- Outer half of a split fan hub. It clamps six blades against the rear half, which carries the shaft.
- Datum: the plane of the blade axes, and the shaft axis.
- Blade roots: every 60°, 22 diameter, with a collar of 28 diameter from radius 40 to 45. The keys that set their pitch lie in the rear half.
- Rear half: a central boss of 40 diameter locates this part. M6 threads at radius 56, midway between blades.
- Nose cap: two M4 screws at radius 61, in line with two opposite blades, seating 26 in front of the datum.
- At 1,400 rpm each blade pulls outward with 380 N, shared by the halves.
- Outdoor air, damp. 4,000 a year.

Die-cast aluminium A380 forms all six sockets in one shot, at a volume that carries the die. Every socket opens at the parting plane, so no slides are needed.

The body is a 4 mm hexagonal plate, 136 mm across flats, with a 4 mm wall following each root. A groove in each socket takes the blade's collar. Half of 380 N on half the collar's shoulder, 118 mm², is only 1.6 MPa.

The plate starts 0.2 mm in front of the blade plane. The halves' flat faces therefore never meet, and the six M6 screws squeeze the roots. Their bosses are 14 mm across.

A 40.5 mm hole drops over the rear half's boss and centres the plate; it needs no bore or keyway of its own. Two 10 mm posts rise to 26 mm for the cap and are tapped M4.

CAD program (CadQuery, mm):

```python
"""Front hub."""

from math import cos, radians, sin, tan
import cadquery as cq

BLADES = 6
BLADE_PITCH = 45
HUB_AT = 515
HUB_R, HUB_FLAT, HUB_H, HUB_WALL, HUB_GAP, HUB_BOLT_R, HUB_BOSS_H = 70, 68, 26, 4, 0.4, 56, 13
ROOT_D, ROOT_COLLAR_D, ROOT_X, NECK_X = 22, 28, 40, 78
ROOT_KEY_TIP, ROOT_KEY_ANGLE, HUB_BOSS_D = 18.5, BLADE_PITCH + 3, 40  # the key's flanks have draft in the hub's die
CAP_AT = 535
CAP_SCREW_R = 61
CAP_SEAT = 6


def root_shape(grow):
    """A blade's round root, grown by a wall. Its collar rises to a key toward the leading edge, which sets and locks the pitch."""
    r, collar, tip = ROOT_D / 2 + grow, ROOT_COLLAR_D / 2 + grow, ROOT_KEY_TIP + grow / sin(radians(ROOT_KEY_ANGLE))
    end, foot = HUB_R - 1 if grow else NECK_X, collar * sin(radians(ROOT_KEY_ANGLE))
    flank = (tip - foot) * tan(radians(ROOT_KEY_ANGLE))
    outline = (
        cq.Workplane("YZ")
        .circle(collar)
        .extrude(NECK_X + 1)
        .union(cq.Workplane("YZ").polyline([(-tip, 0), (-foot, -flank), (-foot, flank)]).close().extrude(NECK_X + 1))
    )
    return (
        cq.Workplane("XY")
        .polyline([(ROOT_X - 1 - grow, 0), (ROOT_X + 0.4 - grow, tip + 1), (ROOT_X + 4.2 + grow, tip + 1),
                   (ROOT_X + 5.5 + grow, r), (end - bool(grow), r), (end, 0)])
        .close()
        .revolve(360, (0, 0, 0), (1, 0, 0))
        .intersect(outline)
    )


BLADE_ANGLES = [k * 360 / BLADES for k in range(BLADES)]
CAP_SCREWS = [(way * CAP_SCREW_R, 0) for way in (-1, 1)]
CAP_BOSS_H = CAP_AT - HUB_AT + CAP_SEAT


def sockets(grow=0):
    """The blades' roots at their pitch, as the front half of the hub sees them; their keys lie in the rear half."""
    root = root_shape(grow).rotate((0, 0, 0), (1, 0, 0), BLADE_PITCH)
    return [root.rotate((0, 0, 0), (0, 0, 1), angle) for angle in BLADE_ANGLES]


face = HUB_GAP / 2
parting = cq.Workplane("XY", origin=(0, 0, face))

plate = (
    cq.Sketch()
    .regularPolygon(HUB_FLAT / cos(radians(180 / BLADES)), BLADES, angle=180 / BLADES)
    .vertices()
    .fillet(30)
)
hub = parting.placeSketch(plate).extrude(HUB_WALL, taper=2)

# walls around the sockets, down to the parting
for wall in sockets(HUB_WALL):
    hub = hub.union(wall)
hub = hub.cut(
    cq.Workplane("XY", origin=(0, 0, face - HUB_R)).box(4 * HUB_R, 4 * HUB_R, HUB_R, centered=(True, True, False))
)

# bosses for the hub's bolts and the cap's screws
hub = hub.union(
    cq.Workplane("XY", origin=(0, 0, face))
    .polarArray(HUB_BOLT_R, 180 / BLADES, 360, BLADES)
    .circle(14 / 2)
    .extrude(HUB_BOSS_H - face, taper=2)
)
hub = hub.union(
    cq.Workplane("XY", origin=(0, 0, face))
    .pushPoints(CAP_SCREWS)
    .circle(10 / 2)
    .extrude(CAP_BOSS_H - face, taper=2)
)

# sockets and the opening for the rear half's boss
for socket in sockets():
    hub = hub.cut(socket)
hub = hub.cut(cq.Workplane("XY").circle((HUB_BOSS_D + 0.5) / 2).extrude(HUB_WALL + 1, taper=2))

# drilled holes
hub = hub.cut(
    cq.Workplane("XY").polarArray(HUB_BOLT_R, 180 / BLADES, 360, BLADES).circle(3.3).extrude(HUB_H)
)
hub = hub.cut(
    cq.Workplane("XY", origin=(0, 0, 5)).pushPoints(CAP_SCREWS).circle(2).extrude(CAP_BOSS_H)
)

result = hub
```
